The forearm of a small humanoid needs a piece between the elbow servo's holder and the hand, one for each arm.

Measure from the elbow axis, down the hanging forearm. The holder has a flat outer face with four M3 holes on a 14 mm circle, centred 20.2 mm below the axis, and it ends 39.1 mm below the axis. The hand is a corner bracket with the same four holes; its palm lies 25 mm below their centre. It mounts on the far side of your part, and its M3 nuts, 6.4 mm across corners, lie on the holder's side. The palm should come 78 to 90 mm below the elbow axis.

A hand carries 50 g. The worst case is a hand that is blocked while the elbow servo stalls at 0.9 N m, which bends the piece across its flat face. Two a year, for indoor use.

Both neighbours offer parallel flat faces, so a flat strip does the job with no fold. It is laser cut from 2 mm 5052 aluminium.

The two patterns are 38 mm apart, which puts the palm 20.2 + 38 + 25 = 83.2 mm below the elbow. The hand's upper nut then starts 8.9 mm below the end of the servo's holder.

With the hand blocked, the stalled elbow pushes with 900 / 83.2 = 10.8 N. At the lowest screw of the upper pattern that is a moment of 10.8 x 56 = 605 N mm. Beside that hole 21.8 mm of metal is left, so the stress is 605 / (21.8 x 2² / 6) = 42 MPa, far below the yield of about 160 MPa. Further up, the holder shares the load.

The strip is 25 mm wide with full round ends. Each end has an 8 mm bore and four 3.2 mm holes, so it can go on either way up and on either arm.

CAD program (CadQuery, mm):

```python
"""Flat link. The origin is the centre of the upper hole pattern, 20.2 mm below the elbow axis; x runs down the forearm, and z = 0 lies on the holder's face."""

import cadquery as cq

T = 2
WIDTH = 25
BORE, BOLT_CIRCLE, BOLT_HOLE = 8, 14, 3.2
LINK = 38

centres = [(0, 0), (LINK, 0)]

link = cq.Workplane("XY").center(LINK / 2, 0).slot2D(LINK + WIDTH, WIDTH).extrude(T)
bores = cq.Workplane("XY").pushPoints(centres).circle(BORE / 2).extrude(T)

# The four screw places round a pattern's centre.
bolts = cq.Workplane("XY").polarArray(BOLT_CIRCLE / 2, 0, 360, 4).circle(BOLT_HOLE / 2).extrude(T)

result = link.cut(bores).cut(bolts).cut(bolts.translate((LINK, 0, 0)))
```
